Pairs of these lugs hang under a cross-piece on a heavy carrier's wheel module and rest on the pin about which the axle rocks. The pin's axis lies 105 mm below the cross-piece's underside, to which the lug is welded, and the pin turns in a pressed-in bronze bush of 80 mm outside diameter, 45 mm long in the lug, with a 100 mm flange on the outer side whose seat must lie square to the bore, although welding leaves the lug's face up to 2 mm out of place. Each lug pushes down on the pin with up to 78.5 kN, and carries a few kilonewtons the other way when the axle hangs; the hall is dusty, and 160 lugs are needed a year.

Load comes down from the weld and meets the pin at the top of the bore, where 65 mm of steel stands above it. The bush presses on the lug with 78.5 kN / (80 × 45) = 22 MPa, so weldable S355 is ample. The lower half only carries the hanging axle, and 20 mm of wall round the bore is enough there. That makes the lug 120 mm wide, with its lower corners rounded to 55.

Plate of 50 mm is plasma-cut and rough-bored. The bush's seat and a 104 mm spot face for its flange are cut only after welding. The spot face is 3 mm deep, so it still cleans up all round when the lug stands 2 mm out. The remaining 47 mm holds the whole bush, and a 1 mm lead-in helps to press it home.

CAD program (FreeCAD, mm):

```python
"""Saddle lug, drawn lying on its inner face: z runs outward along the pin's axis, and y points up to the weld.
PIN_Z and SADDLE_Z are heights above the floor."""

import FreeCAD as App
import Part
from FreeCAD import Vector

LEAD_IN = 1
PIN_Z = 245
BUSH_D = 80
SPOT_D = 104
LUG_SPOT = 3
SADDLE_Z = 350
LUG_T = 50
LUG_W = 120


def spin(*points):
    """Revolves a profile of (diameter, z) about z."""
    corners = [Vector(d / 2, 0, z) for d, z in points]
    face = Part.Face(Part.makePolygon(corners + corners[:1]))
    return face.revolve(Vector(0, 0, 0), Vector(0, 0, 1), 360)


def lug_blank():
    half = LUG_W / 2
    blank = Part.makeBox(LUG_W, half + SADDLE_Z - PIN_Z, LUG_T, Vector(-half, -half, 0))
    # the two upright edges at the end away from the weld
    corners = [
        e for e in blank.Edges
        if e.CenterOfMass.y < 0 and abs(e.CenterOfMass.z - LUG_T / 2) < 0.01
    ]
    return blank.makeFillet(half - 5, corners)


# A bore with a lead-in at its mouth, opening into the spot face.
mouth = LUG_T - LUG_SPOT
bore = spin(
    (0, 0),
    (0, LUG_T),
    (SPOT_D, LUG_T),
    (SPOT_D, mouth),
    (BUSH_D + 2 * LEAD_IN, mouth),
    (BUSH_D, mouth - LEAD_IN),
    (BUSH_D, 0),
)

result = lug_blank().cut(bore)
Part.show(result)
```
